- Sits inside a wheel's hub and keeps the inner rings of its two bearings apart.
- Distance between the rings: 27.09 mm. Both are 9.525 mm inside and 14.1 mm outside.
- Axle: a plain bolt 9.49 mm in diameter, pushed through from one side.
- The hub's bore round the part is 28.5 mm and turns; the part stands still.
- When the wheel is changed the axle is out and the part lies loose, yet the bolt must find its way through without a tool.
- Sideways load up to 190 N.
- 400 a year.

As a spacer it could be a simple tube; the wheel change is what shapes it. A plain tube would drop to the bottom of the 28.5 mm bore as soon as the axle came out, and block the bolt.

So it carries a collar at mid-length, 27.8 mm across and 2.5 mm wide. Loose, the part can sink only (28.5 − 27.8) / 2 = 0.35 mm. The 9.7 mm bore has 0.6 mm chamfers at its mouths, which catch the bolt's end and lift the spacer into line. With the axle in, the spacer hangs on it (9.7 − 9.49) / 2 = 0.1 mm low, which still leaves over 0.2 mm between the collar and the turning hub.

The ends are 13.5 mm across, inside the rings' 14.1, so they touch nothing that turns. 190 N on about 37 mm² is 5 MPa, nothing for 6061. It is turned from bar on both sides of the collar and drilled through.

The model, in build123d:

```python
"""Wheel spacer."""

import math
from collections import namedtuple
from build123d import *

Bearing = namedtuple("Bearing", "bore d width land flange lip hexagon", defaults=(0, 0, False))
HUB_BEARING = Bearing(9.525, 28.575, 7.94, 2.3, 31.1, 1.6)
GEAR_BEARING = Bearing(9.525, 22.225, 7.14, 2.3, 24.6, 1.57)
EDGE = 0.3
WHEEL_Y = -6.7
WHEEL_HUB_W = 35
WHEEL_SPACER_D, CENTRING_D, CENTRING_T, SPACER_MOUTH = 13.5, 27.8, 2.5, 0.6  # a collar keeps the wheel's spacer in line while the axle is out
CROWN_WEB = 4
HUB_NEAR_Y, HUB_FAR_Y = WHEEL_Y - WHEEL_HUB_W / 2, WHEEL_Y + WHEEL_HUB_W / 2
HUB_BEARING_Y = HUB_NEAR_Y - HUB_BEARING.lip
GEAR_BOSS_Y = HUB_FAR_Y + CROWN_WEB + GEAR_BEARING.lip
WHEEL_SPACER_Y = HUB_BEARING_Y + HUB_BEARING.width


def stepped(z, *rounds, inside=False, edge=EDGE):
    """Rounds (diameter, z of its top) stacked from z, with every outer corner chamfered."""
    way, points = -1 if inside else 1, []
    for k, (d, top) in enumerate(rounds):
        for level, other, toward in ((z, k - 1, 1), (top, k + 1, -1)):
            step = way * (d - rounds[other][0]) / 2 if 0 <= other < len(rounds) else math.inf
            c = min(edge, step / 2)
            points += [(d / 2 - way * c, level), (d / 2, level + toward * c)][::toward] if c > 0 else [(d / 2, level)]
        z = top
    return points


def bored(z, *rounds, edge=EDGE):
    return stepped(z, *rounds, inside=True, edge=edge)


WHEEL_SPACER_L = GEAR_BOSS_Y - GEAR_BEARING.width - WHEEL_SPACER_Y
WHEEL_SPACER = (
    stepped(0, (WHEEL_SPACER_D, (WHEEL_SPACER_L - CENTRING_T) / 2), (CENTRING_D, (WHEEL_SPACER_L + CENTRING_T) / 2), (WHEEL_SPACER_D, WHEEL_SPACER_L)),
    bored(0, (HUB_BEARING.bore + 0.175, WHEEL_SPACER_L), edge=SPACER_MOUTH),
)


def half_section(outer, inner=None):
    inner = inner or [(0, outer[0][1]), (0, outer[-1][1])]
    return Plane.XZ * Face(Wire.make_polygon([*outer, *reversed(inner)]))


section = WHEEL_SPACER

with BuildPart() as piece:
    revolve(half_section(*section), Axis.Z)

result = piece.part
```
